A wheeled litter box stands on two leg hoops of round tube. Each hoop crosses under two lengthwise sills, and touches them only along a line. Pairs of this part, one on each side of a sill, must keep the legs from folding forward or back.

Datum: the hoop tube's axis where it crosses the sill; x forward, z up.
- Hoop tube: 40 mm outside, 3 mm wall.
- Sill: 40 mm square tube with 2 mm walls, underside at z = 20.
- At the rear hoop the sill ends at x = -15. Behind that a wall comes down to z = 22.
- If castors catch in a gap, one hoop takes 600 N lengthwise, 600 mm below the datum. Four of these parts share it.
- Wet litter and washing down.
- 800 a year, one design for every place.

The load is a twist: 600 N x 0.6 m = 360 N m on a hoop, 90 N m for each plate. A round tube welded to a flat sill along one line would take that badly, so the plate grips the tube over half its girth and carries the twist up into the sill's side.

The lower edge lies on the tube's axis, with a half-round cut of 20.3 mm radius above it. That gives 63 mm of weld round the tube. The 19 mm of it behind the notch at x = -14 hang on a neck only 4.1 mm wide, so they aren't counted. An even shear round the other 44 mm would also push the plate sideways, so that weld must turn about its own middle. With a 2 mm throat its polar moment is 11 800 mm4, and 90 N m puts about 145 MPa on its ends, 19 mm from there. A fillet weld in 304 may carry about 520 / (1.73 x 1.25) = 240 MPa, so it holds.

The upper part laps the sill's side by 32 mm and runs forward to x = 110, so the twist reaches the thin wall over a long weld. Behind x = -14 the plate stays at or below z = 20, which clears the wall at the rear hoop. The same shape fits the front hoop.

The half-round cut is widest at its mouth: at a radius of 20 mm, without play, a tube 0.2 mm over size would hold the plate 2 mm up, against the wall at the rear hoop. At 20.3 mm the cut takes tubes up to 40.6 mm, and the weld bridges the play.

It is laser cut from 4 mm stainless 304, like the tubes it is welded to, and needs no bending.

The model, in build123d:

```python
"""Leg saddle."""

import math
from functools import cache
from build123d import *

LEG_D = 40
SADDLE_T = 4
SADDLE_PLAY = 0.3  # all round the hoop's tube, which may be over size


def outline(corners, grow=0):
    """A face through (u, v) or (u, v, corner radius), grown all round by `grow`."""
    spots = [Vector(c[0], c[1]) for c in corners]
    hand = math.copysign(1, sum(a.cross(b).Z for a, b in zip(spots, spots[1:] + spots[:1])))
    stops = []
    for k, corner in enumerate(corners):
        into, out = (spots[k] - spots[k - 1]).normalized(), (spots[(k + 1) % len(spots)] - spots[k]).normalized()
        turn = math.atan2(into.cross(out).Z, into.dot(out)) * hand
        outward = (into + out).normalized().cross(Vector(0, 0, hand))
        tip = spots[k] + outward * grow / math.cos(turn / 2)
        r = corner[2] + grow * math.copysign(1, turn) if len(corner) > 2 else 0
        reach = r * abs(math.tan(turn / 2))
        stops.append((tip - into * reach, tip - outward * math.copysign(r, turn) * (1 / math.cos(turn / 2) - 1), tip + out * reach) if r > 0 else (tip,))
    edges = []
    for before, here in zip(stops[-1:] + stops, stops):
        edges += [Edge.make_line(before[-1], here[0])] if (before[-1] - here[0]).length > 1e-6 else []
        edges += [Edge.make_three_point_arc(*here)] if len(here) > 1 else []
    face = Face(Wire(edges))
    return face if face.normal_at().Z > 0 else -face


def bore(d, places, reach=10):
    """Holes in the piece being built, along z of each place and `reach` to either side."""
    add([place * Solid.make_cylinder(d / 2, 2 * reach, Plane.XY.offset(-reach)) for place in places], mode=Mode.SUBTRACT)


def disc(d):
    return Face(Wire.make_circle(d / 2))


def plate(face, t, *holes):
    """A flat piece on z = 0, with holes given as (diameter, places)."""
    with BuildPart() as flat:
        extrude(face, amount=t, dir=(0, 0, 1))
        for d, places in holes:
            bore(d, places, t + 1)
    return flat.part


@cache
def make_leg_saddle():
    """One on each side of a sill, welded half round the leg hoop: they keep the legs from folding.
    Drawn lying flat on the brief's datum: y here is the brief's z, and the thickness runs along z."""
    r = LEG_D / 2
    return plate(outline([(-r - 10, 0), (-r - 10, r, 4), (-14, r), (-14, r + 32, 4), (110, r + 32, 6), (110, r + 4, 6), (r + 12, 0)]) - disc(LEG_D + 2 * SADDLE_PLAY), SADDLE_T)


result = make_leg_saddle()
```
